Please design the roof of a spraying drone's hub. It closes over six arm roots and carries four battery packs, 7.8 kg in all. Measure from its centre, with x along one arm and the arms every 60°.

Each arm has a socket with M4 threads at radius 150 and 178, 20.5 mm either side, and a clamp at radius 102 to 114 with M5 bolts at radius 108, ±20.5, and a 4 mm pin between them. A gust pushes each socket inward with 2.7 kN.

M5 leg screws pass at (±135, ±118), an 8 mm mast at (124, 130), and an antenna lead in a grommet for a 16 mm hole at (0, 140).

The circuit board and its plugs, out to radius 80, must be serviceable from above. A tray on a foam pad, 290 × 194 mm, covers that opening. Two straps, 20 × 1.5 mm, cross the packs at x = ±68; the packs' sides are at y = ±100. Yearly need: 300.

Access decides the middle of this plate. A 170 mm round hatch clears the plugs by at least 4 mm, leaves 17 mm of metal before the clamps, and still gives the tray's foam 12 mm to seal on at its narrowest.

The plate is 2 mm 6061, laser-cut and anodised. Each socket's 2.7 kN is shared by four M4 screws, 675 N each, which is 84 MPa on the edge of a hole. The push then runs round the hatch through the ring of sheet outside it.

For each strap end I cut two slots, 24 × 3 mm, 10 mm apart. The strap goes down one and up the other, round a 7 mm bridge, so it needs no separate anchor. The inner slot lies right beside the pack, so the strap pulls nearly straight down.

The outline is twelve-sided, 372 mm across flats, with a flat facing each arm. The mast gets an 8.2 mm hole, which steadies it.

The part in build123d (millimetres):

```python
"""Upper plate."""

from build123d import *

ARMS = range(6)
ARM_STEP = 60
ARM_Z = 448
CLEAR = {3: 3.4, 4: 4.5, 5: 5.5}
HUB_FLATS = 372
HUB_CORNER = 20
PLATE_T = 2
WINDOW_D = 16
TOP_WINDOW_R = 140
HATCH_D = 170  # board, flight controller and arm plugs come out through it
CLAMP_PIN_HOLE = 4.2  # a clamp half stands in its plate by its pin
SOCKET_R = 184  # the outer face of an arm socket
SOCKET_SCREWS_X = (-6, -34)
BOLT_Y = 20.5
CLAMP_R = 108
LEG_X, LEG_Y = 135, 118
STRAP_T = 1.5
PACK = (160, 82, 64)
PACK_Y = 59
PACK_STRAP_X, STRAP_SLOT, STRAP_EYE = 68, (24, 3), 10
STRAP_SLOT_Y = PACK_Y + PACK[1] / 2 + STRAP_T / 2
MAST_AT = (124, 130)
MAST_D = 8


def on_arm(k, r=0, across=0, up=0):
    return Rot(0, 0, ARM_STEP * k) * Pos(r, across, ARM_Z + up)


def xy(place):
    return place.position.X, place.position.Y


SOCKET_SCREWS = [xy(on_arm(k, SOCKET_R + x, y)) for k in ARMS for x in SOCKET_SCREWS_X for y in (-BOLT_Y, BOLT_Y)]
CLAMP_BOLTS = [xy(on_arm(k, CLAMP_R, y)) for k in ARMS for y in (-BOLT_Y, BOLT_Y)]
LEGS = [(x, y) for y in (-LEG_Y, LEG_Y) for x in (-LEG_X, LEG_X)]


def hub_outline():
    with BuildSketch() as outline:
        RegularPolygon(HUB_FLATS / 2, 12, major_radius=False, rotation=15)
        fillet(outline.vertices(), HUB_CORNER)
        with Locations(*SOCKET_SCREWS):
            Circle(CLEAR[4] / 2, mode=Mode.SUBTRACT)
        with Locations(*CLAMP_BOLTS):
            Circle(CLEAR[5] / 2, mode=Mode.SUBTRACT)
        with PolarLocations(CLAMP_R, len(ARMS)):
            Circle(CLAMP_PIN_HOLE / 2, mode=Mode.SUBTRACT)
    return outline.sketch


with BuildPart() as plate:
    extrude(hub_outline(), PLATE_T)
    with BuildSketch():
        Circle(HATCH_D / 2)
        with Locations((0, TOP_WINDOW_R)):
            Circle(WINDOW_D / 2)
        for y in (STRAP_SLOT_Y, STRAP_SLOT_Y + STRAP_EYE):
            with GridLocations(2 * PACK_STRAP_X, 2 * y, 2, 2):
                SlotOverall(*STRAP_SLOT)
    extrude(amount=PLATE_T, mode=Mode.SUBTRACT)
    with Locations(*LEGS):
        Hole(CLEAR[5] / 2)
    with Locations(MAST_AT):
        Hole(MAST_D / 2 + 0.1)

result = plate.part
```
